We need a plain closing panel for the side of a flat electronics housing on a crop-spraying drone. It keeps spray and dust off the boards.

The housing is two plates, each 2 mm thick, with 52 mm between their inner faces. Take the middle of the opening as datum. Each plate has two slots at 28 mm left and right of it. A slot is 2.2 mm wide with round ends, and its straight part is 20.2 mm long. The solid blocks at either side leave 105.4 mm at the panel's inner face, and more further out. Other parts hold the plates apart, so the panel carries only knocks. It goes in from above before the upper plate is fitted. We need 800 a year.

The panel only has to close a gap, so I rout it flat from 2 mm phenolic laminate, which does not corrode in the spray.

It is 105 mm long, which leaves about 0.2 mm at each end, and 52 mm high to meet both plates. Two tabs on each long edge, 20 x 2 mm, drop into the slots with 0.1 mm to spare on each face and finish flush with the plates' outer faces. The plates trap the panel, so it needs no screws.

A round cutter cannot leave a sharp inside corner, and a rounded one would hold the panel off the plate. So each tab has a 2.4 mm round relief on either side of its root. The panel is symmetrical and cannot be fitted the wrong way round.

Fitted dry, the panel would let in fine spray and dust: the reliefs leave eight half-round holes against the plates, each 2.4 mm wide and 1.2 mm high, each end has its 0.2 mm gap, and the 0.1 mm to spare on each tab's inner face is a slit through the plate. So I seal it with neutral-cure silicone, which gives off no acid that could attack the boards. Run a thin bead round the lower slots just before the panel goes in, and press the panel down until it stands on the plate. Once the upper plate is on, and before any other part covers its slots, fill these round the tabs and wipe them flush. Then draw a bead round all four edges of the panel's outer face, and press it well into the reliefs and the end gaps. If the upper plate or a side block comes off for repair, the silicone must be cut and renewed.

The model, in build123d:

```python
"""Blank wall, lying flat: x = 0 is the middle of the opening, and y = 0 is the panel's lower edge, 26 mm below that middle."""

from build123d import *

DECK_T = 2
WALL_T = 2
HUB_GAP = 52
HUB_WALL_L = 105
TAB_L = 20
TAB_RELIEF = 2.4  # filled with silicone when the panel is fitted
HUB_TABS = (-28, 28)
CUT = Mode.SUBTRACT
length = HUB_WALL_L
height = HUB_GAP
tabs = HUB_TABS
both = True
plate = DECK_T
holes = ()

with BuildPart() as wall:
    with BuildSketch():
        Rectangle(length, height, align=(Align.CENTER, Align.MIN))
        for edge, way in ((0, -1), (height, 1))[:1 + both]:
            with Locations(*[(s, edge + way * plate / 2) for s in tabs]):
                Rectangle(TAB_L, plate)
            with Locations(*[(s + side * (TAB_L + TAB_RELIEF) / 2, edge) for s in tabs for side in (-1, 1)]):
                Circle(TAB_RELIEF / 2, mode=CUT)
        for x, y, d in holes:
            with Locations((x, y)):
                Circle(d / 2, mode=CUT)
    extrude(amount=WALL_T / 2, both=True)

result = wall.part
```
